A metal detector's circuit board needs a housing under a drone. The same housing links the search arm's base to the box that hangs from the aircraft, so the arm's loads pass through it. 20 a year.

Datum: the lower front corner on the arm side; x away from the arm's base, y aft, z up.

- Arm base on the face x = 0: 2.9 mm thread-forming screws go into it at y = 6 and 22, z = 21 and 43.
- Hanging box on the face y = 67: the same screws come from it at x = 7 and 23, z = 30 and 53.
- 10 N on the coil makes about 5 N m at either joint.
- Board: 48 × 48 mm, holes 40 mm apart, centre at y = 31.5, z = 29.5, back at x = 9.
- Coil cable, 4 mm, enters the front at x = 17, z = 36. Its spare loop must run freely down past x = 13, y = -13.
- Supply lead enters the roof at x = 26, y = 39.
- Both leads use grommets for 12 mm holes in 2 mm panels.

Two joints at right angles carry the arm, so those walls matter most. At the arm's base, 5 N m over screws 22 mm apart is about 115 N on each of two. Both joint walls are 4 mm thick; the others are 2 mm, to suit the grommets. Bosses that reach 11 mm in from the rear face give the hanging box's screws a long thread.

The box is 35 × 67 × 59 mm and opens on the side away from the arm. From there a screwdriver reaches the board and the screws into the arm's base. Four posts hold the board 9 mm off the joint face, clear of those screw heads. Corner bosses take a flat cover.

Under the floor a 5 mm thick tongue reaches forward and ends in a 9 mm eye for the coil's cable. A 3.5 mm gap in its side lets the 4 mm cable be pushed in without taking off its plug, and then keeps it there.

Powder-printed PA12 makes all this in one piece with no tooling, and takes thread-forming screws well.

The part in build123d (millimetres):

```python
"""Detector box. The origin is on the arm's turning axis, at the underside of the arm's base; the brief's datum lies at (50, -3, -14)."""

from build123d import *

WALL = 2
PILOT_22 = 1.8
PILOT_29 = 2.3
CLEAR_29 = 3.3
SMALL_GROMMET = (12, 4.2, 15, 1.5)
COIL_LEAD_D = 4
BASE_X = (-65, 50)
DETECTOR_X, DETECTOR_Y, DETECTOR_Z = (BASE_X[1], 88), (-3, 64), (-14, 45)
BOX_LID_T = 3
JOINT_WALL, JOINT_BOSS, JOINT_PILOT = 4, 11, 9.7  # where box is screwed to box
DETECTOR_SCREWS = [(y, z) for y in (3, 19) for z in (7, 29)]  # y, z into the arm's base
DETECTOR_BOARD_AT = (59, 28.5, 15.5)
DETECTOR_BOARD_HOLES = 40
COIL_LEAD_AT = (67, 22)
DETECTOR_FEED_AT = (76, 36)
EYE_AT = (63, -16)
REAR_SCREWS = [(x, z) for x in (57, 73) for z in (16, 39)]  # x, z into the detector box
UP = (Align.CENTER, Align.CENTER, Align.MIN)
DOWN = (Align.CENTER, Align.CENTER, Align.MAX)


def corners(length, width):
    return [(i * length / 2, j * width / 2) for i in (-1, 1) for j in (-1, 1)]


def facing(at, way):
    """A place whose z points along way."""
    return Location(Plane(at, z_dir=way))


def span(x, y, z):
    """A block between two values on each axis."""
    return Solid.make_box(x[1] - x[0], y[1] - y[0], z[1] - z[0], Plane((x[0], y[0], z[0])))


def inset(limits, low, high):
    return limits[0] + low, limits[1] - high


DETECTOR_LID_SCREWS = [(y, z) for y in inset(DETECTOR_Y, 4.5, 4.5) for z in inset(DETECTOR_Z, 4.5, 4.5)]

mouth = DETECTOR_X[1] - BOX_LID_T
x, y, z = DETECTOR_BOARD_AT
with BuildPart() as box:
    add(span((DETECTOR_X[0], mouth), DETECTOR_Y, DETECTOR_Z))
    fillet(box.edges().filter_by(Axis.X), 1.5)
    add(span((DETECTOR_X[0] + JOINT_WALL, mouth), inset(DETECTOR_Y, WALL, JOINT_WALL), inset(DETECTOR_Z, WALL, WALL)), mode=Mode.SUBTRACT)
    with Locations(*[facing((mouth, *at), (1, 0, 0)) for at in DETECTOR_LID_SCREWS]):
        Box(5.6, 5.6, 9, align=DOWN)
        Cylinder(PILOT_22 / 2, 7, align=DOWN, mode=Mode.SUBTRACT)
    with Locations(*[facing((x, y + i, z + j), (1, 0, 0)) for i, j in corners(DETECTOR_BOARD_HOLES, DETECTOR_BOARD_HOLES)]):
        Cylinder(3, x - DETECTOR_X[0] - 1, align=DOWN)
        Cylinder(PILOT_22 / 2, 6, align=DOWN, mode=Mode.SUBTRACT)
    with Locations(*[facing((i, DETECTOR_Y[1], j), (0, 1, 0)) for i, j in REAR_SCREWS]):
        Cylinder(3.5, JOINT_BOSS, align=DOWN)
        Cylinder(PILOT_29 / 2, JOINT_PILOT, align=DOWN, mode=Mode.SUBTRACT)
    with Locations(*[facing((DETECTOR_X[0], *at), (1, 0, 0)) for at in DETECTOR_SCREWS]):
        Cylinder(CLEAR_29 / 2, JOINT_WALL, align=UP, mode=Mode.SUBTRACT)
    with Locations(facing((COIL_LEAD_AT[0], DETECTOR_Y[0], COIL_LEAD_AT[1]), (0, -1, 0)), (*DETECTOR_FEED_AT, DETECTOR_Z[1])):
        Cylinder(SMALL_GROMMET[0] / 2, WALL, align=DOWN, mode=Mode.SUBTRACT)
    with BuildSketch(Plane.XY.offset(DETECTOR_Z[0])):  # the eye that guides the coil's cable
        with Locations((EYE_AT[0], EYE_AT[1] + 7)):
            SlotCenterToCenter(14, 16, rotation=90)
        with Locations(EYE_AT):
            Circle(4.5, mode=Mode.SUBTRACT)
            Rectangle(10, COIL_LEAD_D - 0.5, align=(Align.MAX, Align.CENTER), mode=Mode.SUBTRACT)  # the cable is pushed in sideways
    extrude(amount=-5)

result = box.part
```
